Fat from a barbecue drips through a hole in the firebox floor into a loose cup, and this part holds the cup under the hole. The cup measures 116 x 84 mm over its rim and 22.6 mm in height, and it lies centred across the drain with its inner end 44 mm to the right of the drain's axis. It leaves to the left over a sill, 64 mm from that axis, whose top is 25 mm below the floor's underside; the sill must hold the cup back by 3 mm until the user tips it up. The holder hangs from the floor's underside, where a frame plate, 1.2 mm thick, begins 42 mm left of the drain. It gets warm and greasy, and carries little more than 100 ml of fat.

To hold the cup 3 mm behind the sill, the holder's floor must lie about 28 mm below the firebox. That leaves 5.6 mm over the cup's rim, and 4.4 mm where the frame plate runs over it. This is enough for tipping: 2.2 degrees lifts the cup by 4 mm at the sill.

The load is a few newtons, so 0.76 mm DC01 will do. One blank is bent into a hat section, 86 mm wide inside, which gives the 84 mm cup 1 mm on each side. Flanges of 13 mm along both top edges lie against the firebox floor for spot welds. A 30 mm wide tab is bent up at the inner end as the stop, 0.15 mm behind the rim.

The holder is only 74 mm long with its tab and begins 29 mm left of the drain, clear of the frame plate. The cup's middle still lies over it, so the cup doesn't tip by itself. A heat-resisting coat goes on after welding.

CAD program (FreeCAD, mm):

```python
"""Cup holder.

x = 0 is its left end, 29 mm left of the drain, and z = 0 its underside, 29 mm below the firebox floor's underside.
CUP_X (the cup's middle) and HOLDER_X (the holder's left end) run from the firebox's middle, 146 mm right of the drain.
"""

import math

import FreeCAD as App
import Part
from FreeCAD import Vector

SKIN_T = 0.76
LAND = 0.5  # flat between a bend and the outline
LAP = 13  # spot-weld flanges
CUP_L = 116
CUP_W = 84
CUP_X = -160
HOLDER_H = 29
HOLDER_X = -175


def profile(corners):
    """A face from (corner, radius) pairs; rounded corners are square, and the last corner is sharp."""
    edges = []
    end = corners[-1][0]
    for i, (corner, radius) in enumerate(corners):
        before = corners[i - 1][0]
        after = corners[(i + 1) % len(corners)][0]
        start = corner + (before - corner).normalize() * radius
        edges.append(Part.LineSegment(end, start).toShape())
        end = corner + (after - corner).normalize() * radius
        if radius:
            centre = start + end - corner
            middle = centre + (corner - centre) * math.sqrt(0.5)
            edges.append(Part.Arc(start, middle, end).toShape())
    return Part.Face(Part.Wire(edges))


def flange(x, width, height, t):
    """A flange that rises from a plate on z = 0; its outside stands at x, with the plate on its -x side."""
    y = -width / 2
    return profile([
        (Vector(x - 2 * t - LAND, y, 0), 0),
        (Vector(x, y, 0), 2 * t),
        (Vector(x, y, height), 0),
        (Vector(x - t, y, height), 0),
        (Vector(x - t, y, t), t),
        (Vector(x - 2 * t - LAND, y, t), 0),
    ]).extrude(Vector(0, width, 0))


half, stop = CUP_W / 2 + 1 + SKIN_T, CUP_X + CUP_L / 2 + 0.15 + SKIN_T - HOLDER_X
top = HOLDER_H - SKIN_T
side = profile([
    (Vector(0, 0, 0), 0),
    (Vector(0, half, 0), 2 * SKIN_T),
    (Vector(0, half, top), SKIN_T),
    (Vector(0, half + LAP, top), 0),
    (Vector(0, half + LAP, HOLDER_H), 0),
    (Vector(0, half - SKIN_T, HOLDER_H), 2 * SKIN_T),
    (Vector(0, half - SKIN_T, SKIN_T), SKIN_T),
    (Vector(0, 0, SKIN_T), 0),
]).extrude(Vector(stop - 2 * SKIN_T - LAND, 0, 0))
holder = side.multiFuse([
    side.mirror(Vector(0, 0, 0), Vector(0, 1, 0)),
    flange(stop, 30, HOLDER_H - 1, SKIN_T),
]).removeSplitter()

result = holder
Part.show(result)
```
